A toy car's two rear wheels share this free-running axle. All positions are from the car's middle, alike on both sides.
- It turns directly in 8.0 mm holes in two ABS rods, from 15 to 25 mm.
- Each wheel has a cross-shaped bore from 41.5 to 47.5 mm, with slots 1.98 mm wide that drive on the flanks. Nothing may stand out beyond 47.5 mm.
- A gear with a cross-shaped bore 7.78 mm across grips it from 12.8 to 14.8 mm and stops it from sliding.
- Children push wheels and gears on by hand, with 15 to 40 N.
- A hand leaning on the car puts up to 12 N on one wheel, at 46.75 mm.

Hand-pushed wheels and gears with cross-shaped bores call for a cross section all the way along. The ribs measure 7.8 mm across and 2 mm thick. That is 0.02 mm tight in each bore, and leaves 0.2 mm of play in the rods' holes, where the rib tips do the running. Acetal slides on ABS without grease.

The wheel's 12 N acts 22 mm outside the rod: 12 x 22 / 21 mm³ = 13 MPa, far below acetal's strength. The corners between the ribs are blended 0.8 mm.

At 94 mm long it ends 0.5 mm inside each wheel's bore. Both ends are bevelled so that they find the bores. The mould parts along two of the ribs, and the gate is on an end face, away from the running tips.

The part in CadQuery (millimetres):

```python
"""Rear axle."""

import cadquery as cq

AXLE_D, AXLE_RIB, AXLE_BLEND = 7.8, 2, 0.8
WHEEL_Y = 50.5  # outer sidewall from the car's middle
HUB_DISH = 3
REAR_AXLE_END = WHEEL_Y - HUB_DISH - 0.5
REAR_AXLE_L = 2 * REAR_AXLE_END


def cross(across, rib, length, blend):
    """A cross axle, with a blend between its ribs."""
    return (
        cq.Workplane("XY")
        .box(across, rib, length)
        .union(cq.Workplane("XY").box(rib, across, length))
        .edges(cq.selectors.BoxSelector((-rib, -rib, -1), (rib, rib, 1)))
        .fillet(blend)
    )


length = REAR_AXLE_L

r = AXLE_D / 2
bar = cq.Workplane("XY").circle(r).extrude(length / 2, both=True).faces("|Z").edges().chamfer(0.6)

# the ribs run past the bar, which rounds their ends
result = cross(AXLE_D + 2, AXLE_RIB, length, AXLE_BLEND).intersect(bar)
```
